A pool cleaner must weigh only a few newtons in water. Two floats under its roof supply part of the lift; this is one of them. Origin: pump axis on the motor box's roof; x along, y across, z up, in mm.

- At least 0.45 litres displaced, unchanged at 5 m depth.
- Two bosses on the roof at x ±25, y 75: 8 across, 14 high. Each takes an ST3.9 screw with a washer 16 across and 1.2 thick, driven from above.
- Pump head: radius 49.5 between z 61 and 65.
- Cable gland: nearest face at y 102.5, up to z 27.
- Filter bag: x ±72. Shell: z 92.
- Chlorinated water up to 35 °C.
- 8,000 a year; the same part serves both sides, turned by 180°.

Lift must not change with depth or soaking, which calls for rigid closed-cell foam. It is blown in a shut mould, so it comes out with a skin and all its holes.

The block fills the room between pump head and gland: 136 × 52 mm at its foot and 90 high. The sides lean in by 2° to leave the mould, which also keeps them clear of the head. Corners have a 10 mm radius, the top edge 5. After the screw wells, 0.53 litres remain, or 5.2 N of lift less its own weight.

Foam can't hold a screw's clamping force, so the screws tighten their washers onto the box's bosses. The wells end 14.3 mm above the roof and the bosses are 14 high, so each washer sinks 0.3 mm into the foam and holds it without crushing it. The wells are 17 mm wide at the washer and open upward for the screwdriver.

CAD program (CadQuery, mm):

```python
"""Trim float. z = 0 on the roof of the motor box."""

import math
import cadquery as cq

DRAFT = 1
TAP_BOSS = 8.4
BIG_WASHER = (4.3, 16, 1.2)
FLOAT_X, FLOAT_Y, FLOAT_H, FLOAT_CORNER = 68, (49, 101), 90, 10  # with those in the rollers, they leave the robot 6 N heavy in water
FLOAT_SCREW, FLOAT_BOSS_H = (25, 75), 14


def tan(a):
    return math.tan(math.radians(a))


outline = cq.Sketch().rect(2 * FLOAT_X, FLOAT_Y[1] - FLOAT_Y[0]).vertices().fillet(FLOAT_CORNER)

foam = (
    cq.Workplane("XY", origin=(0, sum(FLOAT_Y) / 2, 0))
    .placeSketch(outline)
    .extrude(FLOAT_H, taper=2)
    .faces(">Z")
    .edges()
    .fillet(FLOAT_CORNER / 2)
)

washer_r = (BIG_WASHER[1] + 1) / 2
boss_r = (TAP_BOSS + 1) / 2
screw_well = (
    cq.Workplane("XZ", origin=(*FLOAT_SCREW, FLOAT_BOSS_H + 0.3))  # the washers sink into it
    .polyline([
        (0, -FLOAT_H / 2),
        (boss_r - FLOAT_H / 2 * tan(DRAFT), -FLOAT_H / 2),
        (boss_r, 0),
        (washer_r, 0),
        (washer_r + FLOAT_H * tan(DRAFT), FLOAT_H),
        (0, FLOAT_H),
    ])
    .close()
    .revolve(360, (0, 0, 0), (0, 1, 0))
)

result = foam.cut(screw_well).cut(screw_well.mirror("YZ"))
```
